Hair and carpet fibre must not reach the gears inside a toy car's drive wheel. The wheel has a round shroud about them, open toward the car's body, and a fixed piece has to close it. Datum: wheel axis, with z 0 at the face where a 19.4 mm thrust washer bears, z outward, mm.

- Shroud: 56.6 across, tapering 1° a side to its end at z 0.8. The wheel can move 0.3 inward and 0.16 sideways.
- Wheel's drum: inside radius 32.4; belt teeth pass from z 5.5 outward.
- Fixed post: 13.4 at its foot, z −4.1, tapering 0.5° a side.
- Body skin: z −3.7 to −1.5, with a seat 16.2 high and 16.9 long for whatever surrounds the post.
- Shaft bearing: 7.6 boss, 20 from the axis, ending at z 0.3.

The gap to the shroud may be 1.5 at most. Volume: 100,000 a year.

A rubbing seal would cost drive torque, so I use a running gap. A dished plate in PA6 has a lip 4 mm high, which overlaps the outside of the shroud by 3.2 mm. Fibre has to turn round the shroud's end to get in. With both drafts counted the gap is about 0.85 mm, and 1.0 mm when the wheel sits to one side. The lip is 60.6 mm across, clear of the drum, and stops short of the belt's teeth.

The hub is 16 mm across, which leaves it 0.2 mm of play in the height of the body's seat and 0.9 mm in its length, and goes down to the post's foot. Its bore is 0.07 mm under the post and has the same taper, so it presses tight along its length. A 7.8 mm hole fits over the bearing boss and stops the guard from turning.

The plate is 1.3 mm thick, which leaves 0.2 mm to the body's skin. Its middle is flat for the washer.

The part in CadQuery (millimetres):

```python
"""Gear guard. Closes the drive wheel's shroud, which runs inside its lip. Its hub is pressed on the post down to its foot and lies in the
body's seat, and the shaft's bearing boss clocks it; z = 0 is the face that bears the thrust washer"""

from math import radians, tan
import cadquery as cq

DRAFT = 1
CORE_DRAFT = 0.5  # bores, posts and ribs
LEAD_IN = 0.4
ROOT_ROUND = 0.4  # inside corners
WHEELBASE = 103
AXLE_X = WHEELBASE / 2
TRACK_Y = 56  # middle of each belt
HUB_START = -9
SHROUD_D = 56.6
WASHER = 1
END_FLOAT = 0.3
THIRD = (0.8, 12, 38)
SHAFT_X = -AXLE_X + THIRD[0] * (THIRD[1] + THIRD[2]) / 2
RUN = 0.2  # other play on the diameter
FRAME_Y = 41.6
COLLAR_D = 16
COLLAR_Y = TRACK_Y + HUB_START - END_FLOAT - WASHER
OUTER_BOSS = 7.6
GUARD_WALL, GUARD_LIP, GUARD_GAP = 1.3, 4, 0.7
GUARD_SEAT, GUARD_PRESS = 13.4, 0.08
GUARD_D = SHROUD_D + 2 * (GUARD_GAP + GUARD_WALL)


def lean(height, angle):
    """How far a drafted face moves over its height."""
    return abs(height) * tan(radians(angle))


foot = FRAME_Y - COLLAR_Y
throat = foot + LEAD_IN
lip_r = SHROUD_D / 2 + GUARD_GAP
seat_r = (GUARD_SEAT - GUARD_PRESS) / 2

guard = (
    cq.Workplane("XZ")
    .polyline([
        (seat_r - lean(throat, CORE_DRAFT), 0),
        (lip_r, 0),
        (lip_r + lean(GUARD_LIP, DRAFT), GUARD_LIP),
        (GUARD_D / 2 - lean(GUARD_LIP + GUARD_WALL, CORE_DRAFT), GUARD_LIP),
        (GUARD_D / 2, -GUARD_WALL),
        (COLLAR_D / 2, -GUARD_WALL),
        (COLLAR_D / 2 - lean(foot + GUARD_WALL, CORE_DRAFT), foot),
        (seat_r + LEAD_IN, foot),
        (seat_r, throat),
    ])
    .close()
    .revolve(360, (0, 0, 0), (0, 1, 0))
    .edges()
    .filter(lambda e: e.geomType() == "CIRCLE" and abs(e.radius() - lip_r) < 0.01)
    .fillet(ROOT_ROUND)
)

# the shaft's bearing boss, with a lead-in from below
underside = cq.Plane(origin=(0, 0, -GUARD_WALL), xDir=(1, 0, 0), normal=(0, 0, -1))
guard = (
    guard.copyWorkplane(cq.Workplane(underside))
    .pushPoints([(SHAFT_X + AXLE_X, 0)])
    .cskHole(OUTER_BOSS + RUN, OUTER_BOSS + RUN + 2 * LEAD_IN, 90)
)

result = guard
```
